Gels are laid on a square window in the top of a light box that users draw out of a cabinet by this cover, with up to 20 N. Buffer is spilt on it, and it is wiped with water and 70% ethanol. From the window's centre and top face, the box's body reaches 150.5 mm forwards, 165.5 back and 125 to each side; the top edges of its front and rear walls lie 1.2 mm down. It offers M3 threads in both side walls, 135 mm in front and 40 behind, 15 down. Slides begin 37.5 mm down its sides, and air slots 24 mm down its left side, seen from the front. The closed cabinet door stands 177.8 mm in front. The window, 212 x 212 mm, lies flush in a 2 mm silicone joint and rests on supports fixed under the cover. The cover must come off for lamp changes. The box holds 230 V wiring, so an earth lead runs from its body to the cover and ends in a 6.3 mm push-on receptacle.

Spills decide the form: a lid whose skirts turn down outside the body, so that liquid runs over the edge and not in. I use 1.21 mm stainless 304, because a scratched coat over plain steel would rust under buffer. It is laser-cut, bent and powder-coated black. The coat insulates it from the body, so a stainless 6.3 mm tab for the earth lead is welded under it before coating, 152 mm behind the window's centre and 115 to the left, seen from the front. Its blade is masked from the coat, so that the receptacle grips bare metal.

The top has a 216 mm square opening, the window plus its joint. The skirts are 22 mm deep, 19.6 at the rear. At the sides this reaches past the screws and stays above the air slots and the slides. They clear the body by 0.4 mm at each side and 1.5 mm at the rear. One weak spot remains: a drop that hangs from the left skirt can touch the wall behind it and run into the air slots 2 mm below, towards the 230 V wiring. Those slots in the body must become short louvres that open downwards, clear of the slides. Four screws hold the lid from the sides.

The front edge is also the handle. It overhangs the body by 25 mm, 2.3 mm short of the door. Its lower edge is rolled back in an 8 mm open hem, so gloved fingers pass a round edge. The cut edge points up behind it, where fingertips still reach it, so it is deburred before bending. Behind the hem 20 mm remain for them.

The part in FreeCAD (millimetres):

```python
"""Light box cover. The window's centre and top face lie at (193, 0, 114); the front is towards -x."""

import math

import FreeCAD as App
import Part
from FreeCAD import Vector

T = 1.21
BEND = 2 * T
AXIS = 193  # the window's centre, on the middle plane
CLEAR = {3: 3.4, 4: 4.5, 5: 5.5}
BOX_L = 316
BOX_W = 250
BOX_X = 200.5
BOX_TOP = 114
BOX_FRONT = BOX_X - BOX_L / 2
BOX_REAR = BOX_X + BOX_L / 2
PULL, SKIRT, HEM = 25, 22, 8  # the cover's overhang in front, which leaves 20 for the fingers; its depth; its hem
SIDE_PLAY, REAR_PLAY = 0.4, 1.5  # between the cover's skirts and the body
WINDOW = 212
JOINT = 2
OPENING = WINDOW + 2 * JOINT


def both_sides(half, points):
    return [(Vector(x, s * half, z), Vector(0, s, 0)) for s in (-1, 1) for x, z in points]


BOX_SCREWS = both_sides(BOX_W / 2 + SIDE_PLAY + T, [(AXIS + x, BOX_TOP - 15) for x in (-135, 40)])  # all in reach with the box drawn out
WINDOW_SEAT = Vector(AXIS, 0, BOX_TOP)


def line(a, b):
    return Part.LineSegment(a, b).toShape()


def arc(a, b, c):
    return Part.Arc(a, b, c).toShape()


def channel(along, half, level, rim, start, end, about=0):
    """Sheet bent to a U between outside faces, that runs from start to end along x or y."""

    def at(u, z):
        return Vector(start, u, z) if along == "x" else Vector(u, start, z)

    def bent(half, level, r):
        c = r * (1 - math.sqrt(0.5))
        low, high = about - half, about + half
        return [
            line(at(low, rim), at(low, level - r)),
            arc(at(low, level - r), at(low + c, level - c), at(low + r, level)),
            line(at(low + r, level), at(high - r, level)),
            arc(at(high - r, level), at(high - c, level - c), at(high, level - r)),
            line(at(high, level - r), at(high, rim)),
        ]

    outside = bent(half, level, BEND)
    inside = bent(half - T, level - T, BEND - T)
    low_end = line(at(about - half + T, rim), at(about - half, rim))
    high_end = line(at(about + half, rim), at(about + half - T, rim))
    wire = Part.Wire(outside + [high_end] + inside[::-1] + [low_end])
    run = Vector(end - start, 0, 0) if along == "x" else Vector(0, end - start, 0)
    return Part.Face(wire).extrude(run)


def pierce(shape, places, d, reach=4):
    return shape.cut([Part.makeCylinder(d / 2, 2 * reach, p - n * reach, n) for p, n in places])


front, rear, rim = BOX_FRONT - PULL, BOX_REAR + REAR_PLAY + T, BOX_TOP - SKIRT
half = BOX_W / 2 - T

sides = channel("x", BOX_W / 2 + SIDE_PLAY + T, BOX_TOP, rim, front + 2 * BEND + T, rear - BEND)
ends = channel("y", (rear - front) / 2, BOX_TOP, rim + BEND, -half, half, (rear + front) / 2)

# the pull's edge is hemmed
x, z = front + BEND, rim + BEND  # centre of the curl
hem_wire = Part.Wire([
    arc(Vector(x - BEND, -half, z), Vector(x, -half, z - BEND), Vector(x + BEND, -half, z)),
    line(Vector(x + BEND, -half, z), Vector(x + BEND, -half, rim + HEM)),
    line(Vector(x + BEND, -half, rim + HEM), Vector(x + T, -half, rim + HEM)),
    line(Vector(x + T, -half, rim + HEM), Vector(x + T, -half, z)),
    arc(Vector(x + T, -half, z), Vector(x, -half, z - T), Vector(x - T, -half, z)),
    line(Vector(x - T, -half, z), Vector(x - BEND, -half, z)),
])
hem = Part.Face(hem_wire).extrude(Vector(0, 2 * half, 0))

cover = sides.fuse(ends).fuse(hem).removeSplitter()
cover = cover.cut(Part.makeBox(OPENING, OPENING, 8, WINDOW_SEAT - Vector(OPENING / 2, OPENING / 2, 4)))
cover = pierce(cover, BOX_SCREWS, CLEAR[3])

result = cover.removeSplitter()
Part.show(result)
```
